- Keeps an encoder's body from turning while its shaft spins with a motor at up to 3000 rpm. Any twist here reads as a position error.
- Encoder: 56.5 mm across, two M3 threads at radius 21, opposite each other.
- Motor shield: two bosses with M4 threads at radius 44, a quarter turn from the encoder's threads, facing the encoder's front.
- Movement to allow: 0.25 mm along the axis as the motor warms, and a few hundredths across it. The encoder's small bearings should feel no more than 10 N.
- The encoder's 14 mm shaft passes through the middle.
- Room: a round chamber 135 mm across.
- About 100 °C, dry.
- 4,000 a year.

It must be stiff one way and soft in three, which a flat spring can do if its leaves are crossed. A ring, 57 mm inside and 120 outside, trimmed to 100 mm wide, links two pairs of leaves. The inner pair holds the encoder's screws and gives across one way. The outer pair, at right angles, holds the bosses' screws and gives across the other. Turning the encoder pulls every leaf along its length, where it is stiff.

Leaves are 1.5 mm wide in 0.4 mm 301 strip. An outer half-leaf is about 20 mm long, an inner one about 16. Along the axis only the outer pair bends as the motor warms: the bosses then move toward the encoder, whose flat front backs the inner leaves almost to the ring. The outer pair has some 10 N/mm that way, so 0.25 mm costs about 2.5 N. Across, the outer pair has about 130 N/mm and the inner 260, so 0.03 mm costs 4 to 8 N.

Round pads surround the screw holes, and 0.8 mm radii ease the leaf roots. It is laser-cut flat from hard strip, with no bends.

The part in FreeCAD (millimetres):

```python
"""Spring plate."""

import math

import FreeCAD as App
import Part
from FreeCAD import Vector

CLEAR = {3: 3.4, 4: 4.5, 5: 5.5, 6: 6.6, 8: 9, 10: 11}
ENCODER_SCREW_R = 21
SPRING_PLATE_T, SPRING_PLATE_R, SPRING_RING, SPRING_PLATE_W = 0.4, 44, (28.5, 60), 100
LEAF_W, LEAF_SLOT, LEAF_PAD_R, LEAF_ROOT_R = 1.5, (48, 15), 4, 0.8


def block(x, y, width, length):
    """A plate-thick block centred on x, y."""
    return Part.makeBox(width, length, SPRING_PLATE_T, Vector(x - width / 2, y - length / 2, 0))


def disc(x, y, radius, seam=0):
    """A plate-thick disc centred on x, y, with its seam at the given angle."""
    shape = Part.makeCylinder(radius, SPRING_PLATE_T, Vector(x, y, 0))
    return shape.rotated(Vector(x, y, 0), Vector(0, 0, 1), seam)


def spring_plate():
    """A ring on crossed pairs of leaves: the inner pair carries the encoder, the outer pair is screwed to the shield.
    Stiff against turning, it gives across the axis as the rear bearing moves in its seat, and along it as the housing grows."""
    # the seams of the round faces lie where the leaves cover them
    ring_seam = math.degrees(math.acos(ENCODER_SCREW_R / SPRING_RING[0]))
    openings = [disc(0, 0, SPRING_RING[0], ring_seam)]
    leaves = []
    holes = []
    for side in (1, -1):
        y = side * SPRING_PLATE_R
        openings.append(block(0, y, LEAF_SLOT[0], LEAF_SLOT[1]))
        leaves.append(block(0, y, LEAF_SLOT[0], LEAF_W))
        leaves.append(disc(0, y, LEAF_PAD_R))
        holes.append(disc(0, y, CLEAR[4] / 2))

        x = side * ENCODER_SCREW_R
        leaves.append(block(x, 0, LEAF_W, 2 * SPRING_RING[0]))
        leaves.append(disc(x, 0, LEAF_PAD_R - 0.5, 90))
        holes.append(disc(x, 0, CLEAR[3] / 2))

    shape = disc(0, 0, SPRING_RING[1]).common(block(0, 0, SPRING_PLATE_W, 3 * SPRING_RING[1]))
    shape = shape.cut(openings).fuse(leaves).removeSplitter()

    # upright edges off the two axes: outer corners, slot corners, leaf roots and pads
    corners = [
        e for e in shape.Edges
        if abs(e.CenterOfMass.z - SPRING_PLATE_T / 2) < 0.01
        and abs(e.CenterOfMass.x * e.CenterOfMass.y) > 1
    ]
    shape = shape.makeFillet(LEAF_ROOT_R, corners)
    return shape.cut(holes)


plate = spring_plate()

result = plate
Part.show(result)
```
